- Ties together the tops of a slitter's two end frames and covers its rotating knives from above.
- Frames: each 110 mm wide and 20 mm thick, with outer faces 660 mm apart.
- M6 threads in the frames' top faces, 38 mm either side of the knives' centre plane, in the middle of each frame's thickness.
- The upper knives' rims turn 10.5 mm below the frames' tops and must never be touched.
- Someone may lean on the middle with 200 N while cleaning.
- Suction cups can pass 15 mm above the frames' tops, up to 220 mm either side of the middle of the slitter's length; nothing may reach them.
- A card magazine opens upward behind the knives, from 39 mm behind their centre plane. Its front wall, 3 mm thick and 475 mm long, ends 29 mm below the frames' tops.
- In front of the knives, 38 to 54 mm from their centre plane, a bar runs from frame to frame. It ends 37 mm below the frames' tops.
- 12 a year.

Leaning sets the thickness. Over 640 mm between screw rows, 200 N bends a 110 x 12 mm aluminium plate by F·L³/(48·E·I) = 1.0 mm. A 5 mm plate would bend almost 14 mm and meet the knives, 10.5 mm below.

The 12 mm plate also leaves 3 mm under the passing cups. The four M6 screws sit 100 mm beyond the cups' path, so raised heads would clear them too; countersunk ones keep the top flush for wiping.

The outline matches the frames, 110 x 660 mm, with 2 mm corners. It covers the frames' full width and gives each screw a firm seat near the edge. The price is at the rear: the plate overhangs the magazine's mouth by 16 mm, so cards must be tilted in under it.

On its own, the plate keeps hands off the knives only from above: fingers can still reach them through the 29 mm gap over the magazine's front wall, past either end of that wall, where 72 mm is open to the frame, and through the 37 mm gap over the bar in front. So it carries an angle of 2 mm stainless steel, screwed under it above each, 612 mm long to fill the 620 mm between the frames. The front one is 33 mm deep. The rear one is 77 mm deep, to just above the throat plate that carries the cards in, and is cut back to 25 mm over the wall, with 2 mm to spare at either end. That leaves 4 mm open over the wall and the bar, and at most 7 mm under the rear angle's ends, 25 mm from the knives.

The angles are pieces of their own, asked of the slitter's designer, and the slitter must not run without them. Their top legs are 20 mm wide and point toward the knives. The outer faces of their hanging legs stand 47 mm in front of the knives' centre plane and 37 mm behind it, which keeps the rear one 2 mm clear of the magazine's ends and over 5 mm from the knives. Each angle is held by four M4 x 8 button-head screws from below, 10 mm in from its outer face. Their threads in the plate are blind, 7 mm deep, so the top stays closed.

The plate cannot close the way in under the bar, where 74 mm is open between each frame and the table that takes the strips. That needs a guard of its own before the slitter runs.

The blank is laser-cut from 6061-T6 plate. Holes and countersinks are drilled in a jig, and the M4 threads are tapped from below.

The model, in build123d:

```python
"""Slitter top."""

from build123d import *

Z = Vector(0, 0, 1)
CUT = Mode.SUBTRACT
PITCH = {3: 0.5, 4: 0.7, 5: 0.8, 6: 1, 8: 1.25, 10: 1.5, 12: 1.75}
CLEARANCE = {3: 3.4, 4: 4.5, 5: 5.5, 6: 6.6, 8: 9}
CAP_HEAD = {3: (5.5, 3, 2.5), 4: (7, 4, 3), 5: (8.5, 5, 4), 6: (10, 6, 5)}
SUNK_HEAD = 2.24
WORK_Y = 465
NIP_X = 765
SLITTER_W = 110
SLITTER_L = 660
SLITTER_TOP_T = 12
FRAME_T = 20
FRAME_FEET = 38


def boss(d, spots, way, length, mode=Mode.ADD):
    with Locations(*[Plane(spot, z_dir=way) for spot in spots]):
        Cylinder(d / 2, length, align=(Align.CENTER, Align.CENTER, Align.MIN), mode=mode)


def drill(d, spots, way, depth):
    boss(d, spots, way, depth, CUT)


def countersink(mouth, d, spots, way):
    with Locations(*[Plane(spot, z_dir=way) for spot in spots]):
        Cone(mouth / 2, d / 2, (mouth - d) / 2, align=(Align.CENTER, Align.CENTER, Align.MIN), mode=CUT)


def clear(m, spots, way, depth, sunk=False, bored=0):
    """A clearance hole, countersunk for ISO 10642 or counterbored for ISO 4762."""
    drill(CLEARANCE[m], spots, way, depth)
    if sunk:
        countersink(SUNK_HEAD * m, CLEARANCE[m], spots, way)
    if bored:
        drill(CAP_HEAD[m][0] + 0.5, spots, way, bored)


def tap(m, spots, way, depth):
    """A blind tapped hole, drilled three pitches deeper."""
    drill(m, spots, way, depth)
    drill(round(m - PITCH[m] + 0.01, 1), spots, way, depth + 3 * PITCH[m])


FRAME_Y = (SLITTER_L - FRAME_T) / 2
FRAME_SCREWS = [(NIP_X + side * FRAME_FEET, WORK_Y + end * FRAME_Y) for side in (-1, 1) for end in (-1, 1)]
ANGLE_SCREWS = [(x, y, 0) for x in (-37, 27) for y in (-285, -95, 95, 285)]  # for the front and rear angles, which keep fingers off the knives

with BuildPart() as part:
    with BuildSketch():
        RectangleRounded(SLITTER_W, SLITTER_L, 2)
    extrude(amount=SLITTER_TOP_T)
    clear(6, [(x - NIP_X, y - WORK_Y, SLITTER_TOP_T) for x, y in FRAME_SCREWS], -Z, SLITTER_TOP_T, sunk=True)
    tap(4, ANGLE_SCREWS, Z, 7)

result = part.part
```
